Job: the outer skin on each side of a machine body, which also frames and carries a folding door. Two a machine, 120 a year; one design for both sides is preferred.

Coordinates are (y from the body's front, z from the shop floor), mm. The body's side has corners (0, 120), (1320, 120), (1320, 1440), (363, 1440) and (0, 812). Tubes and bars behind that outline are there to weld to.

The closed door lies flush with the outside. Its corners are (96, 543), (1208, 543), (1208, 1376), (439.5, 1376) and (96, 781). It weighs about 13 kg and reaches 1.1 m when unfolded. Two hinges stand at y 1210, z 685 and 1230; each has two M5 screws, 17 mm behind the hinge axis and 36 mm apart. The latch's catch has two M5 screws through the skin at y 73, z 735 and 755.

Operators reach past its edges.

I make this one flat plate with the doorway cut out, 3 mm larger than the door all round and with 3 mm corner radii. A skin built up from strips would need five joints straightened to keep that gap even.

The hinges set the thickness. The open door pulls on the upper one with 13 x 9.81 x 550 / 545 = 129 N, shared by two M5 screws. In 4.76 mm of S235 each has about six turns of thread, so the holes are tapped straight into the plate with no nuts behind. The catch's holes are 5.5 mm clearance, since its screws pass through.

The plate is cut by laser and tapped. Nothing is folded and both faces have their edges broken 0.3 mm, so turning the plate over makes the other side. It is welded to the frame and coated with it.

CAD program (FreeCAD, mm):

```python
"""Side plate.

The origin is at y 659, z 543 of the body, on the door's lower edge. Here x runs to the rear, y up and z through the thickness.
"""

import math
import FreeCAD as App
import Part
from FreeCAD import Vector

Z = Vector(0, 0, 1)


def tan(angle):
    return math.tan(math.radians(angle))


def both(half, middle=0):
    return middle - half, middle + half


PLATE = 4.76
CLEAR = {3: 3.4, 4: 4.5, 5: 5.5, 6: 6.6, 8: 9, 10: 11, 12: 13.5}
EDGE_BREAK = 0.3  # on cut edges that a hand meets
LENGTH = 1320
SKIRT_Z = 120
KNEE_Z = 812
TOP_Z = 1440
LEAN = 30
BROW_Y = (TOP_Z - KNEE_Z) * tan(LEAN)
FOLD_Y = 659
DOOR_Z = 543
DOOR_H = 833
DOOR_GAP = 3
HINGE_GAP = 2
REAR_HINGE_X, LEAF_FRONT, LEAF_KNEE = 551, -563, 238
DOOR_HINGE_Y = (142, 687)
HINGE_HOLE_X = 17
HINGE_HOLE_Y = 18
REAR_LEAF = [(HINGE_GAP, 0), (REAR_HINGE_X - HINGE_GAP, 0), (REAR_HINGE_X - HINGE_GAP, DOOR_H), (HINGE_GAP, DOOR_H)]
FRONT_LEAF = [(LEAF_FRONT, 0), (-HINGE_GAP, 0), (-HINGE_GAP, DOOR_H), (LEAF_FRONT + (DOOR_H - LEAF_KNEE) * tan(LEAN), DOOR_H), (LEAF_FRONT, LEAF_KNEE)]
LATCH = (-534, 202)
CATCH_SCREWS = [(52, -10), (52, 10)]


def sketch(corners, z):
    """A face through (x, y) corners, at height z."""
    points = [Vector(x, y, z) for x, y in corners]
    return Part.Face(Part.makePolygon(points + points[:1]))


def rods(d, start, end, at):
    return [Part.makeCylinder(d / 2, end - start, Vector(x, y, start), Z) for x, y in at]


def break_edges(piece, bottom, top):
    """Chamfers the outline and the cut-outs of the lowest and highest faces, but not the round holes."""
    edges = [
        e for e in piece.Edges
        if len(e.Vertexes) > 1 and min(abs(e.CenterOfMass.z - z) for z in (bottom, top)) < 0.01
    ]
    return piece.makeChamfer(EDGE_BREAK, edges)


def hinge_holes(x, ys):
    return [(x, y) for middle in ys for y in both(HINGE_HOLE_Y, middle)]


doors = [FRONT_LEAF[0], *REAR_LEAF[1:3], *FRONT_LEAF[3:]]
outline = [(0, SKIRT_Z), (LENGTH, SKIRT_Z), (LENGTH, TOP_Z), (BROW_Y, TOP_Z), (0, KNEE_Z)]

plate = sketch([(y - FOLD_Y, z - DOOR_Z) for y, z in outline], -PLATE).extrude(Z * PLATE)
# The gap runs round the door corners, which gives them a radius of DOOR_GAP
opening = sketch(doors, -PLATE).makeOffset2D(DOOR_GAP).extrude(Z * PLATE)
plate = plate.cut(opening)
holes = rods(5, -PLATE, 0, hinge_holes(REAR_HINGE_X + HINGE_HOLE_X, DOOR_HINGE_Y))
holes += rods(CLEAR[5], -PLATE, 0, [(LATCH[0] - x, LATCH[1] + y) for x, y in CATCH_SCREWS])
plate = plate.cut(holes)
plate = break_edges(plate, -PLATE, 0)

result = plate
Part.show(result)
```
